Each end of a small hand-turned screw needs a plain bearing. The screw shifts the table of a pencil hardness tester sideways, by some 31 mm at most, a few turns at a time.

The bearing sits in an aluminium plate, 8 mm thick. From the plate's inner face there is a recess 13 mm across and 1.5 mm deep, then a 10 mm hole right through, with a 0.3 mm chamfer at its mouth. Nothing may stand out of either face: a slide stops against the inner one, and a thrust washer lies on the outer one at the knob's end.

The stainless screw has a 5.96 mm journal, and an 8 mm shoulder that runs against the bearing at the inner face. Ordinary side loads are a few newtons. The hard case is a knob forced into its stop with 0.6 N·m; the shoulder then pushes outward with about 465 N. Grease is allowed, and alcohol will reach it. Two per tester make 600 a year.

The hard load is endwise, not sideways, so the bush is built around its flange. The flange is 12.5 mm across and 1.5 mm thick, and lies in the recess on the inner side. An outward push seats it more firmly. With the hole's chamfer taken off, it rests on π/4 x (12.5² - 10.6²) = 34.5 mm² of aluminium: 465/34.5 = 13.5 MPa, which is light. A plain bush would leave all of the push to its press fit.

The shoulder rubs on the flange's face over π/4 x (8² - 6²) = 22 mm², or 21 MPa in the hard case. Brass C360 takes that at hand speed, runs well on stainless steel, and turns easily from bar.

The body is 10.03 mm across, 0.03 mm over its hole, which centres the bush and keeps it in place. At 8 mm long overall it ends flush with both faces. Pressing it in closes the 6 mm bore by some 0.015 mm, which would leave the journal only about 0.025 mm of play. So the bore is reamed to 6 mm once the bush is in its plate, and then gives the journal 0.04 mm. A 0.4 mm bevel on the body's end eases it into the hole.

The model, in FreeCAD:

```python
"""Cross bush. Origin on the flange's face, where the cross screw's shoulder runs."""

import FreeCAD as App
import Part
from FreeCAD import Vector

PRESS = 0.03  # interference of pressed seats
PLATE_T = 8
CROSS_JOURNAL_D = 6
CROSS_BUSH_D = 10
CROSS_FLANGE_D = 12.5
CROSS_FLANGE_T = 1.5
CROSS_BUSH_BEVEL = 0.4


def turn(*outline):
    """Revolves an outline of (diameter, z) corners about z."""
    points = [Vector(d / 2, 0, z) for d, z in outline]
    half = Part.Face(Part.makePolygon(points + points[:1]))
    return half.revolve(Vector(0, 0, 0), Vector(0, 0, 1), 360)


pressed, bevel = CROSS_BUSH_D + PRESS, CROSS_BUSH_BEVEL
bush = turn((CROSS_JOURNAL_D, 0), (CROSS_FLANGE_D - 2 * bevel, 0), (CROSS_FLANGE_D, bevel), (CROSS_FLANGE_D, CROSS_FLANGE_T), (pressed, CROSS_FLANGE_T),
            (pressed, PLATE_T - bevel), (pressed - 2 * bevel, PLATE_T), (CROSS_JOURNAL_D, PLATE_T))

result = bush
Part.show(result)
```
